This end frame holds a spindle motor's rear bearing and joins stator to fan housing; 3,000 are needed a year, for use level or shaft down. From the stator's end face (z = 0) it centres in a 228 H6 bore, takes four M8 screws at (-62, 115) and each quarter turn on, holds an 80 x 18 bearing at z 26 to 44 that slides against a 3.5 mm spring under 730 N radial load, seats an encoder and its 150 mm gasket at z 53, and meets the fan housing at z 60 on M6 screws, 298 mm circle, 45 degrees. A terminal box sits 129.4 above the axis on M6 screws at x ±38, z 12 and 48, its leads passing at z 28; cooling air, ducted inside a 258 mm bevelled square, passes the four corners, and M12 eyes at the sides lift 100 kg. A 36 mm shaft tail turns through the floor to the encoder, whose sensor takes M4 screws at (9.4, 46) and (-31.2, 35.1) and whose cover takes two more at (±67, 0). The winding, a ring from 75 to 102 mm from the axis, reaches z 32, its lead joints z 40.6. The supply's earth screw, M6, enters the top pad at x -38, z 30.

Bearing hub, four air passages and a pad for the box in one stiff piece call for a casting. I choose grey iron in sand, with 1 to 2 degrees of draft and 3 mm of stock on the turned faces.

The outside follows the ducts, 258 mm across flats. A 5 mm spigot enters the stator, and the bearing's bore is turned true to it. That bore runs on to z 47.5, which gives the spring its 3.5 mm and leaves a 5.5 mm floor before the encoder's seat. The hub's wall is 14 mm round the bearing, ample for 730 N.

The encoder's seat lies in a recess 7 mm deep. With the shaft down, that recess would hold water, so four slots drain it into the air passages. They start 83 mm from the axis, outside the gasket's 75 mm. A 36 mm hole in the top pad lets the leads through.

The model, in build123d:

```python
"""Rear bracket."""

from math import cos, radians, sin, tan
from build123d import *

HALF, BEVEL = 129, 94  # eight-sided: half its width, and where the bevels begin
STATOR_AT, STATOR_L = 68, 185
REAR_AT, REAR_L = STATOR_AT + STATOR_L, 60
LUG, BOLT_R = 62, 115  # M8 screws: off the centre plane, and out from the axis
REGISTER_D, REGISTER_L = 228, 5  # a transition fit, H6 on js6, centres the rotor
STOCK = 3  # on the machined faces of the iron castings
ROOM_R = 109
BOLT_HOLE = 9
RECESS_R = 105
REAR_BEARING, REAR_BEARING_AT = (40, 80, 18), 279
SPRING_L = 3.5
TAIL_D = 36
REAR_PARTING, REAR_HUB_R, REAR_HUB_Z, REAR_RECESS_Z = 45, 54, 24, 53
SIDE_PAD_W, SIDE_HOLE_Z, SIDE_SINK_D = 160, 20.5, 14
TOP_PAD_W, LEAD_HOLE_D, LEAD_HOLE_Z = 104, 36, 28
PAD_HOLES = [*((x, z) for x in (-38, 38) for z in (12, 48)), (-38, 30)]  # four for the box, and one for the supply's earth screw
DRAIN_W, DRAIN_R = 18, (92, 122)  # from the encoder's recess into the ducts, for when the shaft points down
DUCT = [(80, 88), (80, 120), (92, 120), (120, 92), (120, 80), (88, 80)]
CORNER_PCD, BOLT_SEAT_D, BOLT_SEAT_Z = 298, 18, 49.5
CORNER_DEPTH, ENCODER_DEPTH, SIDE_DEPTH, PAD_DEPTH = 12, 10, 24, 14  # of the threads
SENSOR_ANGLE = 105
PLATE_R = 42
PLATE_SLOTS = 42
HOOD_PCD = 134
BOX_R = 131
GASKET_GAP = 1.6
TOP_PAD_R = BOX_R - GASKET_GAP
PITCH = {3: 0.5, 4: 0.7, 5: 0.8, 6: 1, 8: 1.25, 12: 1.75, 16: 2}
TAP_DRILL = {3: 2.5, 4: 3.3, 5: 4.2, 6: 5, 8: 6.8, 12: 10.2, 16: 14}
UP = (Align.CENTER, Align.CENTER, Align.MIN)
DOWN = (Align.CENTER, Align.CENTER, Align.MAX)


def circle_of(pcd, count=4, start=45):
    return [(pcd / 2 * cos(radians(a)), pcd / 2 * sin(radians(a))) for a in (start + i * 360 / count for i in range(count))]


BOLTS = [(-LUG, BOLT_R), (-BOLT_R, -LUG), (LUG, -BOLT_R), (BOLT_R, LUG)]  # set like a pinwheel
PLATE_SCREWS = [tuple(Vector(PLATE_R, s * PLATE_SLOTS / 2).rotate(Axis.Z, SENSOR_ANGLE))[:2] for s in (-1, 1)]


def turned(*profile):
    """A solid about Z from the corners (r, z) or (r, z, fillet) of its section."""
    with BuildPart() as part:
        with BuildSketch(Plane.XZ) as section:
            Polygon(*[p[:2] for p in profile], align=None)
            for p in profile:
                if len(p) == 3:
                    fillet(section.vertices().sort_by_distance((p[0], p[1], 0))[0], p[2])
        revolve(axis=Axis.Z)
    return part.part


def drafted(sketch, z, length, angle, radius=0):
    """The sketch drawn out from the height z; its walls lean in by the angle, and its foot may be rounded."""
    prisms = [Solid.extrude(Pos(0, 0, z) * face, (0, 0, length)) for face in sketch.faces()]
    prisms = [p.draft(p.faces().filter_by(Axis.Z, reverse=True), Plane((0, 0, z), z_dir=(0, 0, length)), angle) for p in prisms]
    return Part([p.fillet(radius, p.edges().group_by(Axis.Z)[0]) if radius else p for p in prisms])


def drill_depth(d, depth):
    return depth + 3 * PITCH[d]


def tapped(d, depth):
    """A blind thread, down from the origin."""
    core, end = TAP_DRILL[d] / 2, drill_depth(d, depth)
    return turned((0, 0), (d / 2, 0), (d / 2, -depth), (core, -depth), (core, -end), (0, -end))


def octagon(inset=0):
    a, b = HALF - inset, BEVEL - inset * tan(radians(22.5))
    return [(a, -b), (a, b), (b, a), (-b, a), (-a, b), (-a, -b), (-b, -a), (b, -a)]


SPIGOT_R = REGISTER_D / 2


def rear_casting():
    front, back = -REGISTER_L - STOCK, REAR_L + STOCK
    fore, aft = -REAR_PARTING - STOCK, back - REAR_PARTING
    with BuildPart() as part:
        with BuildSketch() as body:
            Polygon(*octagon(), align=None)
        with BuildSketch() as pads:
            Rectangle(2 * HALF, SIDE_PAD_W)
            Rectangle(TOP_PAD_W, TOP_PAD_R + STOCK, align=(Align.CENTER, Align.MIN))
        for sketch, length, angle in ((body, fore, 2), (body, aft, 1), (pads, fore, 1), (pads, aft, 1)):
            add(drafted(sketch.sketch, REAR_PARTING, length, angle))
        add(turned((0, front), (SPIGOT_R + STOCK - 0.5, front), (SPIGOT_R + STOCK, 0), (0, 0)))
        with BuildSketch() as duct:
            Polygon(*DUCT, align=None)
            with Locations(circle_of(CORNER_PCD)[0]):
                Circle(8, mode=Mode.SUBTRACT)
            fillet(duct.vertices(), 3)
        with PolarLocations(0, 4):
            add([drafted(duct.sketch, REAR_PARTING, length, -1.5) for length in (fore - REGISTER_L, aft)], mode=Mode.SUBTRACT)
        hub = REAR_HUB_Z - STOCK
        add(turned((0, front), (ROOM_R, front), (ROOM_R - 1.5, REAR_PARTING, 4), (REAR_HUB_R + 1, REAR_PARTING, 4), (REAR_HUB_R, hub), (37, hub),
                   (36, REAR_PARTING, 3), (0, REAR_PARTING)), mode=Mode.SUBTRACT)
        add(turned((0, REAR_RECESS_Z + STOCK), (RECESS_R - STOCK - 1, REAR_RECESS_Z + STOCK, 3), (RECESS_R - STOCK, back), (0, back)), mode=Mode.SUBTRACT)
        with BuildSketch() as lugs, PolarLocations(HOOD_PCD / 2 - 8, 2):  # keep the encoder cover's threads blind
            SlotCenterToCenter(16, 16)
        add(drafted(lugs.sketch, REAR_PARTING, -8, 5))
    return part.part


SPRING_Z = REAR_BEARING_AT + REAR_BEARING[2] + SPRING_L - REAR_AT
REAR_CUTS = {
    "register": [(ROOM_R - 2, -12), (165, -12), (165, 0), (SPIGOT_R, 0), (SPIGOT_R, 1 - REGISTER_L), (SPIGOT_R - 1, -REGISTER_L), (ROOM_R - 2, -REGISTER_L)],
    "bearing seat": [(0, -12), (REAR_HUB_R + 3, -12), (REAR_HUB_R + 3, REAR_HUB_Z), (REAR_BEARING[1] / 2 + 1, REAR_HUB_Z), (REAR_BEARING[1] / 2, REAR_HUB_Z + 1),
                     (REAR_BEARING[1] / 2, SPRING_Z), (TAIL_D / 2 + 1, SPRING_Z), (TAIL_D / 2 + 1, 68), (0, 68)],
    "back and encoder seat": [(0, REAR_RECESS_Z), (RECESS_R, REAR_RECESS_Z), (RECESS_R, REAR_L), (165, REAR_L), (165, 68), (0, 68)]}
SIDE_HOLES = [Plane((s * HALF, -s * LUG, SIDE_HOLE_Z), z_dir=(s, 0, 0)) for s in (-1, 1)]  # M12, for the eyebolts when it stands upright

with BuildPart() as part:
    add(rear_casting())
    for cut in REAR_CUTS.values():
        add(turned(*cut), mode=Mode.SUBTRACT)
    with Locations([(x, y, BOLT_SEAT_Z) for x, y in BOLTS]):
        Hole(BOLT_HOLE / 2)
        Cylinder(BOLT_SEAT_D / 2, REAR_L, align=UP, mode=Mode.SUBTRACT)
    with Locations([(x, y, REAR_L) for x, y in circle_of(CORNER_PCD)]):
        add(tapped(6, CORNER_DEPTH), mode=Mode.SUBTRACT)
    with Locations([(x, y, REAR_RECESS_Z) for x, y in PLATE_SCREWS + circle_of(HOOD_PCD, 2, 0)]):
        add(tapped(4, ENCODER_DEPTH), mode=Mode.SUBTRACT)
    with Locations(*[side.location for side in SIDE_HOLES]):
        add(tapped(12, SIDE_DEPTH), mode=Mode.SUBTRACT)
        Cone(0, SIDE_SINK_D / 2, SIDE_SINK_D / 2, align=DOWN, mode=Mode.SUBTRACT)
    with BuildSketch(Plane.XY.offset(REAR_RECESS_Z)), PolarLocations(sum(DRAIN_R) / 2, 4, 45):
        SlotCenterToCenter(DRAIN_R[1] - DRAIN_R[0], DRAIN_W)
    extrude(amount=REAR_L, mode=Mode.SUBTRACT)
    with Locations(Location((0, TOP_PAD_R, 0), (-90, 0, 0))):
        Box(2 * HALF, 3 * REAR_L, 10, align=UP, mode=Mode.SUBTRACT)
        with Locations((0, -LEAD_HOLE_Z)):
            Cylinder(LEAD_HOLE_D / 2, 26, align=DOWN, mode=Mode.SUBTRACT)
        with Locations([(x, -z) for x, z in PAD_HOLES]):
            add(tapped(6, PAD_DEPTH), mode=Mode.SUBTRACT)

result = part.part
```
